The turning body of a paint robot houses two motors and a moving cable loop, and is open at the back. A cover must close it and give the loop room.

Datum: the shoulder axis, where it meets the flat land at the back; x across, y up.

- Land: round top of 218 mm radius about the datum, sides out to x = ±232 at y = −479; lower corners rounded to 20 mm.
- Opening: 30 mm inside that outline all round, lower corners rounded to 14 mm, with a gasket groove 8 mm wide beside it.
- M6 threads at (±60, −465), (±192, −465), (±214, −335), (±210, −192), (±205, −48), (±180, 96) and (±73, 190).
- Clear depth over the middle: at least 80 mm.
- Slight inner air pressure; solvent outside; knocks during cleaning.
- Number: 600 a year.

A deep, rounded hood of about 460 × 690 mm is awkward to fold and seal from sheet, and 600 a year would hardly pay for a press tool of that size. I cast it in A356 in sand. The hollow opens fully toward the land, so the mould needs no core.

The dome stands 100 mm off the land with a 6 mm wall, which leaves 94 mm inside. Its sides have 4° of draft and its outer edge a 40 mm radius, so it leaves the sand easily and has no corner to catch paint.

The flange is 8 mm thick and ends 2 mm inside the land's outline, so small casting errors do not overhang. The inner wall follows the edge of the opening, but rounds its lower corners more widely. The flange therefore covers the whole gasket, and fourteen 6.6 mm holes lie outside it. Machining is limited to the flange's face and these holes.

The part in build123d (millimetres):

```python
"""Turret cover. The origin lies in the plane of the land, 900 mm below the shoulder axis; y points up, z outward."""

import math
from collections import namedtuple
from build123d import *

SHOULDER_Z = 900
CLEARANCE = {3: 3.4, 4: 4.5, 5: 5.5, 6: 6.6, 8: 9, 10: 11, 12: 13.5, 16: 17.5, 20: 22}
DRILL_POINT, POINTED_DRILLS = 118, 25  # wider ones cut a flat floor
CAST_BLEND = 3
COVER_SCREW = 6
TURRET_BACK = (235, 218, 232, 421)
TURRET_LAND = 30
TURRET_COVER_DEPTH, TURRET_COVER_FLANGE, TURRET_COVER_WALL = 100, 8, 6
Holes = namedtuple("Holes", "places d depth through thread pitch thread_depth reamed counterbore countersink", defaults=(False, 0, 0, 0, False, None, 0))


def polar(r, angle):
    return r * math.cos(math.radians(angle)), r * math.sin(math.radians(angle))


def lift(z):
    return Pos(0, 0, z)


def spots(points, at=Location()):
    return [at * Pos(*point) for point in points]


def clear(size, depth, places, counterbore=None):
    return Holes(places, CLEARANCE[size], depth, True, counterbore=counterbore)


def round_solid(points):
    """The solid that an outline of (radius, z) sweeps about z."""
    return Solid.revolve(Face(Wire.make_polygon([(r, 0, z) for r, z in points])), 360, Axis.Z)


def drill(sets):
    """Cuts sets of holes out of the piece being built."""
    for h in sets:
        r, side = h.d / 2, []
        if h.counterbore:
            side = [(h.counterbore[0] / 2, 1), (h.counterbore[0] / 2, -h.counterbore[1]), (r, -h.counterbore[1]), (r, -h.depth - 1)]
        elif h.countersink:
            side = [(h.countersink / 2, 1), (h.countersink / 2, 0), (r, r - h.countersink / 2), (r, -h.depth - 1)]
        elif h.through:
            side = [((h.thread or h.d) / 2, z) for z in (1, -h.depth - 1)]
        elif h.thread:
            side = [(h.thread / 2, 1), (h.thread / 2, -h.thread_depth), (r, -h.thread_depth), (r, -h.depth)]
        else:
            side = [(r, 1), (r, -h.depth)]
        point = 0 if h.through or h.d > POINTED_DRILLS else side[-1][0] / math.tan(math.radians(DRILL_POINT / 2))
        tool = round_solid([(0, 1), *side, (0, side[-1][1] - point)])
        add([tool.moved(place) for place in h.places], mode=Mode.SUBTRACT)


def drafted(plan, down, up, draft, edges=(0, 0)):
    """A cast body that narrows both ways from its parting plan, with rounded edges below and above."""
    halves = []
    for way, height, radius in ((-1, down, edges[0]), (1, up, edges[1])):
        if height:
            half = Solid.extrude_taper(plan, Vector(0, 0, height), draft)
            if radius:
                half = half.fillet(radius, half.faces().sort_by(Axis.Z)[-1].edges())
            halves.append(half if way > 0 else half.mirror(Plane.XY))
    return halves[0].fuse(*halves[1:]) if len(halves) > 1 else halves[0]


def cover_holes(points, thickness):
    return [clear(COVER_SCREW, thickness, spots(points, lift(thickness)))]


def flanged(flange, hood):
    with BuildPart() as skin:
        add(flange)
        add(hood)
        fillet(skin.edges(Select.NEW), CAST_BLEND)
    return skin.part


def tombstone(row, inset=0, corner=14):
    """The turret's section: a round top about the shoulder axis over two sides that lean out."""
    _, r, half, low = row
    r, half, low = r - inset, half - inset, low + inset
    lean = math.degrees(math.acos(r / math.hypot(half, SHOULDER_Z - low)) - math.atan2(SHOULDER_Z - low, half))
    x, z = polar(r, lean)
    with BuildSketch(mode=Mode.PRIVATE) as section:
        with BuildLine():
            Polyline((-x, SHOULDER_Z + z), (-half, low), (half, low), (x, SHOULDER_Z + z))
            ThreePointArc((x, SHOULDER_Z + z), (0, SHOULDER_Z + r), (-x, SHOULDER_Z + z))
        make_face()
        fillet(section.vertices().group_by(Axis.Y)[0], corner)
    return section.sketch.face()


def turret_cover_screws(inset=14):
    _, r, half, low = TURRET_BACK
    side = [(60, low + inset), (half - 40, low + inset), *((half - inset + (r - half) * t, low + (SHOULDER_Z - low) * t) for t in (0.3, 0.6, 0.9))]
    side += [(x, SHOULDER_Z + z) for x, z in (polar(r - inset, a) for a in (28, 69))]
    return [*side, *((-x, z) for x, z in side)]


def turret_dome(wall=0, below=0):
    plan = tombstone(TURRET_BACK, TURRET_LAND - TURRET_COVER_WALL + wall, 60 - wall)
    return drafted(plan, 0, TURRET_COVER_DEPTH - wall + below, 4, (0, 40 - wall)).moved(lift(-below))


TURRET_COVER_HOLES = cover_holes(turret_cover_screws(), TURRET_COVER_FLANGE)


def turret_cover_skin(stock=0):
    return flanged(drafted(tombstone(TURRET_BACK, 2, 18), stock, TURRET_COVER_FLANGE, 3), turret_dome())


with BuildPart() as cover:
    add(turret_cover_skin())
    add(turret_dome(TURRET_COVER_WALL, 4), mode=Mode.SUBTRACT)
    drill(TURRET_COVER_HOLES)

result = cover.part
```
